This part is a toy robot's face and the frame for its blinking eyes. Measure from the midpoint between the eyes, on the plate's front.

- Eyes: 9 x 13 mm ovals at x ±9.8, with 3 mm pegs 2.4 mm long.
- Eyelids: axis 7 mm behind, 0.5 up. Two shells of 14 mm radius, 16.8 mm wide at ±10.6, come out above the eyes. Their 2.4 mm shaft is free at x ±19 to 22.7. They need a stop when open.
- Shaft clamps: seats 9.4 mm behind, 2.2 mm screws at ±22, 5 down.
- Lid spring, 0.55 N: hooks at x 26.7, 13.4 up.
- Visor: 60 x 38 mm, centred 3 up, 1.2 mm thick. Its ears lie on the plate at ±7, 26 up, with 2.2 mm screws.
- Head: chin opening 47 mm wide, down to 21 below. Rear posts, 3 mm, end 20.05 mm behind at ±10.6, 9.5 down.

A child may push the face with 50 N. 100,000 a year.

Putting the eyes, the lid bearings and the spring on one piece keeps the blink independent of how the head closes. It is moulded in ABS, and all its features draw front to rear.

The plate is 1.3 mm thick. Two openings above the eyes, 18.5 mm wide, follow the lids' oval section and leave 0.3 mm round it. Raised rings, 0.8 mm high, frame the eyes, whose pegs sit in 3.2 mm holes.

On the back, two blocks have open slots, 2.56 mm at the floor, for the lid shaft. It is laid in from behind, and pilot bosses beside the slots take the clamps. The blocks reach in to x ±19.1 and stop the lids within 0.2 mm sideways, before they rub on their openings. Blocks from ±19.5 would let them slide over 0.5 mm, more than the 0.3 mm round them. A 2 mm post holds the spring.

Two props, 3.4 mm thick, run back to 20 mm and meet the head's rear posts with 0.05 mm to spare. They pass a push on the face to the rear shell and also stop the opening lids.

In front, a thin wall follows the visor's rim and makes a dish round the eyes. The chin below nearly fills the head's opening, 0.2 mm under its surface, with the smile cut 0.3 mm deep.

The part in build123d (millimetres):

```python
"""Face plate. The midpoint between the eyes, on the plate's front, is at (0, -18, 186); y runs to the rear and z up."""

import math
from functools import cache
from itertools import accumulate
from build123d import *

def both(half):
    """A symmetric outline from its right half."""
    return (*half, *((-p[0], *p[1:]) for p in reversed(half) if p[0]))


def handed(points, hand):
    return tuple((hand * p[0], *p[1:]) for p in points)


def pair(*points):
    return tuple((hand * p[0], *p[1:]) for p in points for hand in (LEFT, RIGHT))


def oblong(x0, x1, z0, z1, r=0):
    return (x0, z0, r), (x1, z0, r), (x1, z1, r), (x0, z1, r)


def oval(at, wide, high, slant=0):
    c, s = math.cos(math.radians(slant)), math.sin(math.radians(slant))
    ring = [(wide / 2 * math.cos(k * math.pi / 6 + 0.3), high / 2 * math.sin(k * math.pi / 6 + 0.3)) for k in range(12)]
    return tuple((at[0] + u * c - v * s, at[1] + u * s + v * c) for u, v in ring)


FRONT = -1
LEFT = -1
RIGHT = 1
GAP = 0.2
DRAFT, FINE_DRAFT, PIN_DRAFT = 1, 0.8, 0.6
LEAN = 2.5  # draft of the sculpted shells at their seam
FAR = 50  # beyond every shell, in front and behind
SMALL = dict(d=2.2, pilot=1.75, clear=2.5, boss=4.3, bore=4.9)
HELMET_RIM = both(((0, 224.3), (12, 223.3), (21, 220.8), (27.5, 217.4), (33.5, 212.2), (38, 205.5), (40.6, 197.5), (41, 189), (39.4, 179), (35.4, 170.5),
                   (30.3, 165.3), (23, 162.6), (12, 160), (0, 159.2)))
HELMET = HELMET_RIM, (0, 190), 33.5, (2.6, 2.4)
LINE_W, LINE_DEEP = 0.7, 0.3
VISOR = both(((0, 208.3), (13, 207.3), (22, 205.1), (26.4, 202), (29.1, 194), (30.1, 185), (28.7, 179.8), (21.6, 175.2), (10.6, 171.2), (0, 169.9)))
VISOR_PROUD = 0.6
VISOR_WALL = 1.2
SMILE, SMILE_HALF = both(((0, 186), (16, 184), (23.5, 179), (21.5, 174), (15, 168.8), (7, 165.7), (0, 165))), 20.3
MOUTH_AT, MOUTH_D, MOUTH_HALF, CHEEK_LINE = (0, 181), 29, 8, ((7.3, 169.6), (9.3, 167.8))
FACE_Y, FACE_T = -18, 1.3
FACE_SCREWS, FACE_PROPS, FACE_PROP_D, FACE_PROP_Y = pair((7, 212)), pair((10.6, 176.5)), 3.4, 2  # the props also stop the opening lids
EYE_AT = (9.8, 186)
EYE_SOCKET = (11.6, 15.6)
EYE_SIZE = (9, 13)
EYE_RIM = 0.8
EYE_PEG, EYE_PEG_L = 3, 3.2
LID_X = 10.6
LID_Y = FACE_Y + 7
LID_Z = 186.5
LID_OPENING = (18.8, 26.2)
LID_SILL = 188.9
LID_SHAFT = 2.4
LID_SEAT = (19.1, 22.7)  # the inner ends stop the lids sideways, before they rub on their openings
LID_CLAMP_AT = (22, 181)
LID_CLAMP_Y = LID_Y + 2.4
SPRING_X = 26.7
SPRING_POST = (199.4, 2)


def strap(a, b, wide, r=None):
    """A bar from a to b with rounded ends."""
    way = Vector(b[0] - a[0], b[1] - a[1]).normalized() * wide / 2
    r = wide * 0.4 if r is None else r
    return tuple((p[0] + e * way.X - s * way.Y, p[1] + e * way.Y + s * way.X, r) for p, e, s in ((a, -1, -1), (b, 1, -1), (b, 1, 1), (a, -1, 1)))


def sides(points):
    """The points of an outline, the step from each to the next, and 1 or -1 for the way it runs round."""
    spots = [Vector(p[0], 0, p[1]) for p in points]
    steps = [b - a for a, b in zip(spots, spots[1:] + spots[:1])]
    return spots, steps, math.copysign(1, sum(p.X * s.Z - p.Z * s.X for p, s in zip(spots, steps)))


def normals(points):
    _, steps, turn = sides(points)
    ways = [(steps[k - 1].normalized() * s.length + s.normalized() * steps[k - 1].length).normalized() for k, s in enumerate(steps)]
    return [Vector(w.Z, 0, -w.X) * turn for w in ways]


def curve(spots, points):
    """A closed curve through spots, paced like the outline that they come from."""
    return Wire([Edge.make_spline(spots, periodic=True, parameters=[0, *accumulate(s.length for s in sides(points)[1])])])


def outline(points, y=0, grow=0):
    spots, steps, turn = sides(points)
    if len(points[0]) == 2:
        return curve([p + n * grow + Vector(0, y, 0) for p, n in zip(spots, normals(points))], points)
    edges, ends = [], []
    for k, p in enumerate(spots):
        a, b = steps[k - 1].normalized(), steps[k].normalized()
        bend = math.atan2(a.X * b.Z - a.Z * b.X, a.dot(b))
        p += Vector(a.Z + b.Z, 0, -a.X - b.X) * (turn * grow / (1 + a.dot(b))) + Vector(0, y, 0)
        r = max(points[k][2] + grow * math.copysign(1, bend * turn), 0.3) if points[k][2] else 0
        back = r * math.tan(abs(bend) / 2)
        ends.append((p - a * back, p + b * back))
        if r:
            edges.append(Edge.make_three_point_arc(ends[k][0], p + (b - a).normalized() * r * (1 / math.cos(bend / 2) - 1), ends[k][1]))
    return Wire(edges + [Edge.make_line(ends[k - 1][1], e[0]) for k, e in enumerate(ends)])


def prism(points, y0, y1, grow=0, draft=DRAFT):
    """An outline drawn from y0 to y1. It has its size at y0 and narrows toward y1 by the draft; a negative draft widens it."""
    less = abs(y1 - y0) * math.tan(math.radians(draft))
    if not draft:
        return Solid.extrude(Face(outline(points, y0, grow)), (0, y1 - y0, 0))
    if len(points[0]) == 2:
        return Solid.make_loft([outline(points, y0, grow), outline(points, y1, grow - less)], ruled=True)
    if draft < 0:
        return prism(points, y1, y0, grow - less, -draft)
    face = Face(outline(points, y0, grow))
    return Solid.extrude_taper(face if face.normal_at().Y * (y1 - y0) > 0 else -face, (0, y1 - y0, 0), draft)


def post(at, d, y0, y1, draft=0):
    """A pin or hole along y, d across at y0."""
    plane, length = Plane((at[0], y0, at[1]), x_dir=(0.6, 0, 0.8), z_dir=(0, y1 - y0, 0)), abs(y1 - y0)
    return Solid.make_cone(d / 2, d / 2 - length * math.tan(math.radians(draft)), length, plane) if draft else Solid.make_cylinder(d / 2, length, plane)


@cache
def dome(form, side, wall=0, base=0):
    """A sculpted half body on the plane y = base. form: its rim, the point under its crown, its depth, and how full it is at the crown and at the rim (2 is an ellipse).
    With wall, the surface that lies so far inside it."""
    rim, (cx, cz), depth, (crown, flank) = form
    centre, spots = Vector(cx, 0, cz), sides(rim)[0]
    lean = math.tan(math.radians(LEAN)) * depth / min((p - centre).length for p in spots)

    def profile(angle):
        c, s, low, high = math.cos(angle), math.sin(angle), 0, 2
        while high - low > 1e-10:
            r = (low + high) / 2
            low, high = (r, high) if (r * c) ** crown + (r * s) ** flank < 1 else (low, r)
        return r * c * (1 - lean * r * s), r * s * depth

    sections = []
    for k in range(10):
        (size, high), (size2, high2) = profile(k * math.pi / 20), profile(k * math.pi / 20 + 1e-3)
        ring = []
        for p, n in zip(spots, normals(rim)):
            out = (n * (high2 - high) + Vector(0, side * (size - size2) * (p - centre).dot(n), 0)).normalized() if k else n
            ring.append(centre + (p - centre) * size + Vector(0, base + side * high, 0) - out * wall)
        sections.append(curve(ring, rim))
    return Solid.make_loft([*sections, Vertex(cx, base + side * (depth - wall), cz)])


def face_ears(y0, y1):
    return [prism(strap(at, (at[0], at[1] - 3), 5.6), y0, y1) for at in FACE_SCREWS]


back, root = FACE_Y + FACE_T, FACE_Y + FACE_T / 2
with BuildPart() as face:
    add(prism(VISOR, FACE_Y, back, 1.2, 0) + prism(SMILE, FACE_Y, back, 0.3, 0))
    add(face_ears(FACE_Y, back))
    for hand in (LEFT, RIGHT):
        eye, clamp = handed((EYE_AT, LID_CLAMP_AT), hand)
        with BuildPart(mode=Mode.SUBTRACT):  # the opening for the lid
            add(prism(oval((hand * LID_X, LID_Z), *LID_OPENING), back, FACE_Y, draft=-3))
            add(prism(oblong(-30, 30, LID_SILL, 205), back, FACE_Y, draft=-3), mode=Mode.INTERSECT)
            add(prism(oval(eye, *EYE_SOCKET), back + GAP, FACE_Y - GAP, 0.1, 3), mode=Mode.SUBTRACT)
        add(post(eye, EYE_PEG + 2, back, FACE_Y + EYE_PEG_L - 0.8, DRAFT))
        add(post(eye, EYE_PEG + GAP, FACE_Y, FACE_Y + EYE_PEG_L), mode=Mode.SUBTRACT)
        with BuildPart():  # seat of the trunnion, and the boss of its clamp
            add(prism(handed(oblong(*LID_SEAT, LID_CLAMP_AT[1], LID_Z + 2.3), hand), back, LID_CLAMP_Y, draft=PIN_DRAFT))
            add(post(clamp, SMALL["boss"] + GAP, back, LID_CLAMP_Y, DRAFT))
            add(prism(oblong(-30, 30, LID_Z - LID_SHAFT / 2, LID_Z + LID_SHAFT / 2), LID_Y - LID_SHAFT / 2 - 0.1, LID_CLAMP_Y, 0.08, -DRAFT), mode=Mode.SUBTRACT)
            add(post(clamp, SMALL["pilot"], LID_CLAMP_Y, back, PIN_DRAFT), mode=Mode.SUBTRACT)
        add(prism(oval(eye, *EYE_SOCKET), FACE_Y, FACE_Y - EYE_RIM, -0.25, 0) - prism(oval(eye, *EYE_SIZE), FACE_Y, FACE_Y - EYE_RIM, 0.1, 0))
    add([post(at, FACE_PROP_D, back, FACE_PROP_Y, PIN_DRAFT) for at in FACE_PROPS])
    add(post((SPRING_X, SPRING_POST[0]), SPRING_POST[1], back, LID_Y + 1, PIN_DRAFT))
    add([post(at, SMALL["clear"], FACE_Y, back, -DRAFT) for at in FACE_SCREWS], mode=Mode.SUBTRACT)
    with BuildPart():  # the wall of the dish, inside the visor
        add(prism(VISOR, root, -FAR, -0.3 - VISOR_WALL, FINE_DRAFT) & dome(HELMET, FRONT, VISOR_WALL - VISOR_PROUD + 0.3))
        add(prism(VISOR, back, -FAR, -1.7 - VISOR_WALL, -FINE_DRAFT), mode=Mode.SUBTRACT)
    with BuildPart():  # the chin with the smile
        add(prism(SMILE, root, -FAR, -0.15, FINE_DRAFT) & dome(HELMET, FRONT, GAP))
        add(prism(oblong(-SMILE_HALF, SMILE_HALF, 160, 178), back, -FAR), mode=Mode.INTERSECT)
        add(prism(VISOR, back, -FAR, 0, -FINE_DRAFT), mode=Mode.SUBTRACT)
        with BuildPart(mode=Mode.SUBTRACT):
            add(post(MOUTH_AT, MOUTH_D, -20, -34, -0.5) - post(MOUTH_AT, MOUTH_D - LINE_W, -20, -34, 0.5))
            add(prism(oblong(-MOUTH_HALF, MOUTH_HALF, 160, 175), -20, -34, draft=-DRAFT), mode=Mode.INTERSECT)
            add(prism(strap(*CHEEK_LINE, LINE_W - GAP, 0), -20, -34, draft=-0.5))
            add(dome(HELMET, FRONT, GAP + LINE_DEEP), mode=Mode.SUBTRACT)
    add(prism(oblong(-6.5, 6.5, 167, 168.6, 0.6), back + 1, -21.6), mode=Mode.SUBTRACT)

result = face.part
```
